- Front panel of an engraving machine's control bay; learners work the machine from it.
- It sits between two 25 mm square posts, 220 mm apart, and two rails, 264 mm apart. The rails have slots for M4 nuts, 12.5 mm behind the posts' front faces. They can slide up and down the posts until their end screws are tightened.
- The left post forms the cabinet's corner and is to be covered too.
- Devices to place:
  - emergency stop with a 75 mm disc, main switch with a 62 mm square plate, and five buttons or lamps 29 mm across; all need a 22.3 mm hole
  - a key on the main switch, 2.8 mm wide, reaching 12.6 mm above its centre
  - a rocker switch, opening 38 x 20 mm
  - a data socket, 12.2 mm hole
- The panel needs an M4 earth stud.
- Load: a blow of 100 N on the stop button.
- Dusty room, many hands. 60 a year.

Laser-cut sheet suits a face full of holes, and changing one is only a change of file. I use 2 mm 5052-H32, which bends well, and powder coat it.

Top and bottom are bent back into flanges, 264 mm over their outsides. That leaves no play between the rails, and the coat adds 0.1 to 0.2 mm, so the rails are screwed to the flanges first and tightened to the posts afterwards. Each has two M4 holes, 12.5 mm behind the posts' faces, that meet the rails' slots, so no screw shows in front. The lower flange also takes the earth stud. It is pressed into the bare sheet before coating, and its thread and the seat of its ring terminal are masked, so that the earth wire meets bare metal. The flanges are 216 mm wide and drop easily between the posts.

The face lies in front of the posts. It runs on to the left over the corner post, and 2 mm over the right one, which hides the gap. Only at the four corners, where these laps stop 6 mm short of the rails, does a slit 2 mm wide stay open; a dab of sealant closes it against the dust.

Apart from the data socket, the devices stand in two columns, 112 mm apart. The stop button and the main switch share the bottom row, where their large plates have room. The stop button's centre is only 42 mm above the lower flange, so a blow lands near a stiff edge. A notch above the main switch's hole takes its key and keeps it from turning.

CAD program (build123d, mm):

```python
"""Control panel."""

from build123d import *

X = Vector(1, 0, 0)
Z = Vector(0, 0, 1)
ORIGIN = (0, 0, 0)
BOTH = (-1, 1)
CLEAR = {3: 3.4, 4: 4.5, 5: 5.5, 6: 6.6}
BAR = 25                                    # 25 series profile, slot 6
HALF = BAR / 2
BAY = 220                                   # clear width of the control bay
X_BAY = BAR + BAY / 2
Z_LOW = 25.5
Z_WAIST = 314.5
SOCKET_HOLE = 12.2
SHEET = 2
PANEL_H = Z_WAIST - Z_LOW - BAR
PANEL_W, PANEL_FLANGE, PANEL_SCREWS = BAY - 4, 22, (-80, 80)
BUTTON_HOLE, KEYWAY = 22.3, (3.2, 13)       # IEC 60947-5-1
COLUMNS, ROWS = (-73, 39), (85, 38, -9, -88)
ROCKER, SOCKET_AT = (38, 20), (-21, -110)
PANEL_EARTH = (-PANEL_H / 2, 0, -HALF)
ON_BASE = (Align.CENTER, Align.CENTER, Align.MIN)


def frame(at=ORIGIN, up=Z, across=None):
    """A place with its z along up and its x along across."""
    return Location(Plane(origin=at, x_dir=across, z_dir=up))


def boss(points, way, d, length, mode=Mode.ADD):
    with Locations(*[frame(p, way) for p in points]):
        Cylinder(d / 2, length, align=ON_BASE, mode=mode)


def pierce(points, way, d, depth):
    boss(points, way, d, depth, Mode.SUBTRACT)


def outline(points, radius=0):
    """A face through corners (x, y) or (x, y, radius)."""
    if sum(a[0] * b[1] - a[1] * b[0] for a, b in zip(points, points[1:] + points[:1])) < 0:
        points = points[::-1]
    corners = [(Vector(p[0], p[1]), p[2] if len(p) > 2 else radius) for p in points]
    with BuildSketch(mode=Mode.PRIVATE) as sketch:
        Polygon(*[c for c, _ in corners], align=None)
        for size in sorted({r for _, r in corners if r}):
            fillet([v for v in sketch.vertices() if any(r == size and (Vector(v) - c).length < 1e-6 for c, r in corners)], size)
    return sketch.sketch


def plate(x0, x1, y0, y1, thick, radius=0, z=0, mode=Mode.ADD):
    extrude(Pos(0, 0, z) * outline([(x0, y0), (x1, y0), (x1, y1), (x0, y1)], radius), thick, dir=Z, mode=mode)


def folded(line, thick, width):
    """Sheet bent at a radius of one thickness. line is one face of it, in x and z; the metal lies to its left and runs along y."""
    corners = [Vector(*p) for p in line]
    ways = [(b - a).normalized() for a, b in zip(corners, corners[1:])]
    near, far = [], []
    for corner, before, after in zip(corners, ways[:1] + ways, ways + ways[-1:]):
        turn = round(before.cross(after).Z)
        other = corner + Z.cross(before + after if turn else after) * thick
        near.append((corner.X, corner.Y, {0: 0, 1: 2 * thick, -1: thick}[turn]))
        far.append((other.X, other.Y, {0: 0, 1: thick, -1: 2 * thick}[turn]))
    extrude(Plane.XZ * outline(near + far[::-1]), width / 2, both=True)


PANEL_LINE = [(PANEL_H / 2, -PANEL_FLANGE), (PANEL_H / 2, SHEET), (-PANEL_H / 2, SHEET), (-PANEL_H / 2, -PANEL_FLANGE)]


def on_panel(points):
    """Places (to the right, up) on a panel's face, in the piece: its x is up, its y to the left."""
    return [(v, -u, 0) for u, v in points]


def panel():
    folded(PANEL_LINE, SHEET, PANEL_W)
    for s in BOTH:
        pierce([(s * PANEL_H / 2, y, -HALF) for y in PANEL_SCREWS], X * -s, CLEAR[4], SHEET)
    pierce([PANEL_EARTH], X, 4, SHEET)


def panel_window(at, size, radius=1):
    (x, y, _), = on_panel([at])
    plate(x - size[1] / 2, x + size[1] / 2, y - size[0] / 2, y + size[0] / 2, SHEET, radius, mode=Mode.SUBTRACT)


with BuildPart() as p:
    panel()
    plate(6 - PANEL_H / 2, PANEL_H / 2 - 6, -BAY / 2 - 2, X_BAY, SHEET, 2)
    pierce(on_panel([(u, v) for u in COLUMNS for v in ROWS][1:]), Z, BUTTON_HOLE, SHEET)
    pierce(on_panel([SOCKET_AT]), Z, SOCKET_HOLE, SHEET)
    panel_window((COLUMNS[0], ROWS[0]), ROCKER)
    panel_window((COLUMNS[0], ROWS[3] + KEYWAY[1] / 2), KEYWAY, 0.5)    # keeps the main switch from turning

result = p.part
```
